Halfway along the battery chamber of a flameproof box, something must stiffen walls and roof against a test pressure of 1 MPa, yet let the battery slide through. Heights count from the box's underside, in mm: the roof's underside is at 247, and the side walls' inner faces are 155 either side of the middle. The battery is 200 wide and fills heights 80 to 202, on runners that lie at 77; four M6 rods pass 110 off the middle, at 98 and 198. A deck, 209 to 214 high, meets the part's front face, and the cable duct above it must end here. The part supports a 109 mm length of wall. Below 44 the sloping floor stiffens itself. One per robot, 120 a year.

A ring of plate does both jobs: it ties sides and roof together and leaves the middle open. It is laser-cut from 5 mm S355 and welded in.

The window is 242 wide and runs from 77 to 209, so the runners pass level with its lower edge and the rods clear its sides. Its corners have a radius of 12. That leaves uprights of 34 × 5 mm. The wall loads each with 109 N/mm, so the bending moment is 109 × 132² / 12 = 158 N m, and 158,000 / 963 = 164 MPa. The roof's pull adds at most 109 × 155 / 170 = 99 MPa, and the sum stays under the yield of 355.

The 38 mm bar above the window is solid, which closes the duct. With the roof above it and the deck at its foot it works as the web of a beam. The ring ends at 44, since the floor needs no help there.

CAD program (build123d, mm):

```python
"""Rear rib. Its top shuts the duct; under it the floor's bends are stiff enough."""

from build123d import *

BOX_W = 320
BOX_H = 252
BOX_WALL = 5
ROOF_T = 5
BOX_STEP = 44
RIB_OPEN_W = 242
SILL_Z = 77
DECK_Z = 209
CUT = Mode.SUBTRACT


def oblong(w, h, r, x=0, y=0, on=Plane.XY):
    with BuildSketch(on) as sketch, Locations((x, y)):
        RectangleRounded(w, h, r)
    return sketch.sketch


def block(xs, ys, zs, mode=Mode.ADD):
    with Locations((sum(xs) / 2, sum(ys) / 2, sum(zs) / 2)):
        Box(abs(xs[1] - xs[0]), abs(ys[1] - ys[0]), abs(zs[1] - zs[0]), mode=mode)


def both(size):
    return -size / 2, size / 2


BOX_CLEAR, BOX_CEILING = BOX_W - 2 * BOX_WALL, BOX_H - ROOF_T
foot = BOX_STEP
low = SILL_Z
high = DECK_Z

with BuildPart() as rib:
    block(both(BOX_CLEAR), (foot, BOX_CEILING), (0, BOX_WALL))
    extrude(oblong(RIB_OPEN_W, high - low, 12, 0, (low + high) / 2), BOX_WALL, mode=CUT)

result = rib.part
```
